- Keeps a spur pinion from creeping off a motor shaft in a robot's base joint.
- Datum: the pinion's free end face. The pinion has a 19 mm bore there, with a keyway 6 wide that reaches 12.3 mm from the axis. The tooth roots are 21.5 mm from the axis.
- The shaft ends 0.5 mm below the datum and has an M5 thread in its centre. The screw's head is 8.5 across and 5 high.
- Spur teeth give no thrust; a clamp force of 1 kN is enough.
- Room: 10 mm from the datum to the pocket's floor, screw head included. The tips of the driven wheel pass 22 mm from the shaft's axis.
- Surroundings: grease, up to 3000 rpm.
- Needed: 500 a year.

The washer has to bridge a 19 mm bore and also shut the keyway's mouth, so that the key can't walk out. The keyway reaches 12.3 mm from the axis; an outside diameter of 26 covers it by 0.7 mm in the middle and 0.3 at its corners, and stays 9 mm clear of the driven wheel.

Between the screw's head and the bore's edge the plate spans about 5 mm. At 1 kN a thickness of 3 mm sees roughly 140 MPa at the hole, within the 235 of S235. So the screw is tightened to 1 N m only (0.2 x 5 mm x 1 kN), with medium thread locker to keep it there. The 10 N m that is usual for an M5 of grade 12.9 would pull about 10 kN and bend the washer into the bore. Washer and head together take 8 of the 10 mm. Because the shaft ends 0.5 mm lower, the washer bears on the pinion and not on the shaft.

It is a flat ring with a 5.5 mm hole, laser cut from 3 mm sheet and zinc plated. Nothing on it needs turning.

The model, in CadQuery:

```python
"""End washer."""

import cadquery as cq

CLEAR = {3: 3.4, 4: 4.5, 5: 5.5, 6: 6.6, 8: 9, 10: 11}  # ISO 273 medium

END_SCREW = 5
END_WASHER, END_WASHER_THICK = 26, 3


def ring(outside, inside, thick):
    return cq.Workplane("XY").circle(outside / 2).circle(inside / 2).extrude(thick)


result = ring(END_WASHER, CLEAR[END_SCREW], END_WASHER_THICK)
```
